- Supports the walkway beside a large machine tool.
- Datum: the hall floor.
- Below: a steel foot plate, its top at 9.5.
- Above: a deck beam of 63.5 square tube, its underside at 961.7. The beam runs on to both sides.
- Worst load on one leg: 2 kN from a wheel of the sliding hood, which rolls along the beam, 1.5 kN from a person and about 1 kN of deck, so 4.5 kN in all (estimate).
- Oil drips and chips fall on it; nobody sees it.
- Quantity: 16 per machine, 96 a year.

A leg that only stands between two flat faces can be a piece of tube, sawn square at 952 and welded at both ends. No holes or end plates are needed: the foot and the beam close the tube, so no oil gets in, and it is painted after welding.

The load doesn't decide the size. 4.5 kN on 753 mm² is 6 MPa, and so short a tube would yield, at 753 x 235 = 177 kN, before it buckled.

I take 63.5 square tube with a 3.2 wall because the beam is 63.5 wide. Leg and beam then lie flush, which makes them easy to line up. The 3.2 wall is also thick enough to weld all round without burning through.

The model, in FreeCAD:

```python
"""Deck leg."""

import FreeCAD as App
import Part
from FreeCAD import Vector

TUBE_WALL, TUBE_CORNER = 3.2, 5
PLATE_5 = 4.76
PLATE_10 = 9.53
POST = 63.5
DECK_Z = 1030
DECK_BEAM_TOP = DECK_Z - PLATE_5


def rounded_bar(length, side, corner):
    """A square bar along x, centred on the origin, with its long edges rounded."""
    bar = Part.makeBox(length, side, side, Vector(-length / 2, -side / 2, -side / 2))
    long_edges = [e for e in bar.Edges if e.BoundBox.XLength > length / 2]
    return bar.makeFillet(corner, long_edges)


length = DECK_BEAM_TOP - POST - PLATE_10
high = POST
wall, corner = TUBE_WALL, TUBE_CORNER

tube = rounded_bar(length, high, corner).cut(rounded_bar(length, high - 2 * wall, corner - wall))

result = tube
Part.show(result)
```
